In a planetary gearbox, three planet pins need support at their far ends. The datum is the face toward the planets, which rests on three posts of the carrier, 52 mm across outside. The pins have 7.02 mm feet reaching 3.7 mm past the datum, on a 19.2 mm radius at 90, 210 and 330 degrees, and a 90 degree cone that rises from each foot to the 7.97 mm race, which ends at the datum. The posts have M4 threads at radius 20 mm, at 30, 155 and 270 degrees. A sun gear 20.8 mm over its tips passes through the middle, and the next carrier turns 4.8 mm from the datum. Each pin carries up to 520 N, shared between its two ends. It runs in grease, and 3,000 are needed yearly.

The pins are only 0.02 mm tight in their holes. Holes reamed separately in two pieces would scatter by more than that, so this plate is drilled under size, screwed to its own carrier, and reamed together with it. The two then stay a pair. The screw at 155 degrees is 5 degrees off the even pitch, so the plate goes back only as it was reamed.

It is turned from tempered 42CrMo4, 4 mm thick, which leaves 0.8 mm to the next carrier. Countersunk screws keep that gap free. The 22 mm bore clears the sun by 0.6 mm all round.

The conical seats for the pins are sunk 0.15 mm further than the pins' cones. Without that room the plate could stop on the cones before it rests on the posts.

The model, in FreeCAD:

```python
"""Carrier cheek. Reamed on its own carrier and kept with it; pressed onto the output pins' far ends and screwed to the posts. z = 0 on the planets' side."""

import math
import FreeCAD as App
import Part
from FreeCAD import Vector

PLAY = 0.03
CLEAR = {1.6: 1.8, 3: 3.4, 4: 4.5, 5: 5.5, 6: 6.6, 8: 9}  # clearance holes, ISO 273
SUNK_HEAD = {4: 8.96, 8: 17.92}  # ISO 10642
MODULE = 0.8
OUT_SUN_TEETH = 24
OUT_PLANET_TEETH = 24
OUT_ORBIT = MODULE * (OUT_SUN_TEETH + OUT_PLANET_TEETH) / 2
PLANETS = [90, 210, 330]
CARRIER_D = 52
PLANET_POCKET_D = 22
CHEEK_T = 4
CHEEK_SCREW_R = 20
CHEEK_KEYING, CHEEK_SEAT_ROOM = 5, 0.15  # one screw stands this many degrees off, so that the cheek goes back on as it was reamed; its seats clear the pins' cones
CHEEK_SCREWS = [a + 60 + CHEEK_KEYING * (a == PLANETS[0]) for a in PLANETS]
NEEDLES = (8, 11)
PIN_FOOT_D = 7


def polar(r, angle):
    return r * math.cos(math.radians(angle)), r * math.sin(math.radians(angle))


def circle_of(r, angles):
    return [polar(r, a) for a in angles]


def ring(bore, outside, start, end, edge):
    base = Vector(0, 0, start)
    body = Part.makeCylinder(outside / 2, end - start, base).cut(Part.makeCylinder(bore / 2, end - start, base))
    rims = [e for e in body.Edges if isinstance(e.Curve, Part.Circle)]
    return body.makeChamfer(edge, rims)


def holes(d, places, start, end):
    return [Part.makeCylinder(d / 2, end - start, Vector(x, y, start)) for x, y in places]


def countersinks(d, places, z, way):
    """90 degree seats, d across in the face at z; they narrow toward way."""
    return [Part.makeCone(d / 2, 1, d / 2 - 1, Vector(x, y, z), Vector(0, 0, way)) for x, y in places]


PIN_R = (NEEDLES[0] - PLAY) / 2


def pin_sockets(orbit, z, depth, room=0):
    """Reamed holes from the face at z, each with a conical seat round its pin's cone; room sinks the seats clear of the cones."""
    places = circle_of(orbit, PLANETS)
    return holes(PIN_FOOT_D, places, z, z + depth) + countersinks(2 * (PIN_R + room), places, z, 1)


screws = circle_of(CHEEK_SCREW_R, CHEEK_SCREWS)
cheek = ring(PLANET_POCKET_D, CARRIER_D, 0, CHEEK_T, 0.4)
cheek = cheek.cut(pin_sockets(OUT_ORBIT, 0, CHEEK_T, CHEEK_SEAT_ROOM))
cheek = cheek.cut(holes(CLEAR[4], screws, 0, CHEEK_T))
cheek = cheek.cut(countersinks(SUNK_HEAD[4], screws, CHEEK_T, -1))

result = cheek
Part.show(result)
```
